A flying toy's upper rotor has two of these blades and turns clockwise seen from above, at 3,050 rpm in hover and up to 3,750 rpm. Each must lift about 0.09 N in hover, and its rotor may take 2.55 mN m. The datum is the hinge, 10 mm from the mast: a 2.8 mm post between flat jaws 1.4 mm apart, whose ends are round with a 2.6 mm radius. The blade must fold back 90° either way when it hits a wall, a ceiling or a child's finger, and come to no harm. The swept circle may be 185 mm at most. Light weight is important, since the whole toy weighs 34 g. Yearly quantity: 400,000.

Hits decide the material. PP bends and recovers where a stiffer plastic would crack, and it is light. All long edges are rounded to 0.3 mm for fingers.

The root is an eye, 5.6 mm across and 1.3 mm thick, with a 3.0 mm hole. It turns freely on the post, and spin straightens the blade. The first 4 mm stay flat so that the jaws can hold them.

From there the blade twists into its working shape. Seen from above, the chord is widest, about 16.2 mm, at 19 mm from the hinge, and narrows to about 10 mm just before the rounded tip. Measured from edge to edge, pitch falls from about 15.5° to 10.5° over that length, because the outer part moves faster. The section is cambered to a 36 mm radius, which also stiffens a sheet only 0.75 mm thick.

At rest the tip stands 8.6 mm above the root. It lies 82.3 mm from the mast, so the circle is 165 mm. The blade weighs about 0.65 g.

The model, in CadQuery:

```python
"""Upper blade."""

import math
import cadquery as cq

RUN = 0.2
CLOSE = 0.1
ROTOR_D = 165
LOWER, UPPER = 1, -1  # the sense in which each rotor turns about +Z
HINGE_R = 10
POST_D = 2.8
JAW_GAP = 1.4
BLADE_L = ROTOR_D / 2 - HINGE_R
BLADE_T, BLADE_ROOT_T, BLADE_EYE_D, BLADE_EYE_T, BLADE_FLAT, BLADE_BLEND, BLADE_EDGE_R = 0.75, 1.2, 5.6, JAW_GAP - CLOSE, 4, 15, 0.3
BLADE_PLAN = [(0, 2.2), (7, 2.9), (19, 8.4), (BLADE_L - 0.2, 4.8), (BLADE_L - 0.2, -4.8), (19, -8), (7, -2.9), (0, -2.2)]  # leading edge first
PITCH, CAMBER_R = {LOWER: (20, 13.5), UPPER: (19.5, 12.5)}, 36  # root and tip
CONING = 8.6  # the tip's rise above the root, at rest


def through(points):
    """A line through two points, or an evenly paced spline through more."""
    return cq.Edge.makeSpline(points, parameters=list(range(len(points)))) if len(points) > 2 else cq.Edge.makeLine(*points)


def ramp(t):
    """Rises smoothly from 0 to 1 as t does."""
    t = min(max(t, 0), 1)
    return t * t * (3 - 2 * t)


def blade_arc(x, sense, lift=0, half=12):
    """The middle line of the blade's section at x from its hinge: flat in the jaws, then pitched, cambered and coned."""
    blend, out = ramp((x - BLADE_FLAT) / BLADE_BLEND), max(x - BLADE_FLAT, 0) / (BLADE_L - BLADE_FLAT)
    root, tip = PITCH[sense]
    slope = math.tan(math.radians(root + (tip - root) * out))
    rise = CONING * (1 - max(1 - out, 0) ** 2.4)
    return [cq.Vector(x, sense * y, lift * math.hypot(1, blend * slope) + blend * (rise + slope * y - y * (y + 3) / (2 * CAMBER_R))) for y in (-half, 0, half)]


def blade_sheet(section, first=-2, last=BLADE_L + 2):
    """A loft along the blade; section gives the closed outline at x."""
    count = round((last - first) / 2)
    return cq.Solid.makeLoft([section(first + (last - first) * k / count) for k in range(count + 1)])


sense = UPPER


def section(x):
    thick = BLADE_ROOT_T + (BLADE_T - BLADE_ROOT_T) * ramp((x - BLADE_FLAT) / (1.5 * BLADE_BLEND))
    top, bottom = blade_arc(x, sense, thick / 2), blade_arc(x, sense, -thick / 2)
    return cq.Wire.assembleEdges([through(top), through([top[-1], bottom[-1]]), through(bottom[::-1]), through([bottom[0], top[0]])])


outline = [(x, sense * y) for x, y in BLADE_PLAN]
plan = cq.Sketch().polygon(outline + outline[:1]).vertices("not <X").fillet(3.5).reset()

part = cq.Workplane(obj=blade_sheet(section)).intersect(
    cq.Workplane("XY").placeSketch(plan).extrude(15, both=True)
)
part = (
    part.faces()
    .sort(lambda face: face.Area())[-2:]
    .edges()
    .filter(lambda e: e.BoundingBox().xmax > 1)
    .fillet(BLADE_EDGE_R)
)
part = part.union(cq.Workplane("XY").circle(BLADE_EYE_D / 2).extrude(BLADE_EYE_T / 2, both=True))
part = part.cut(cq.Workplane("XY").circle((POST_D + RUN) / 2).extrude(BLADE_EYE_T, both=True))

result = part
```
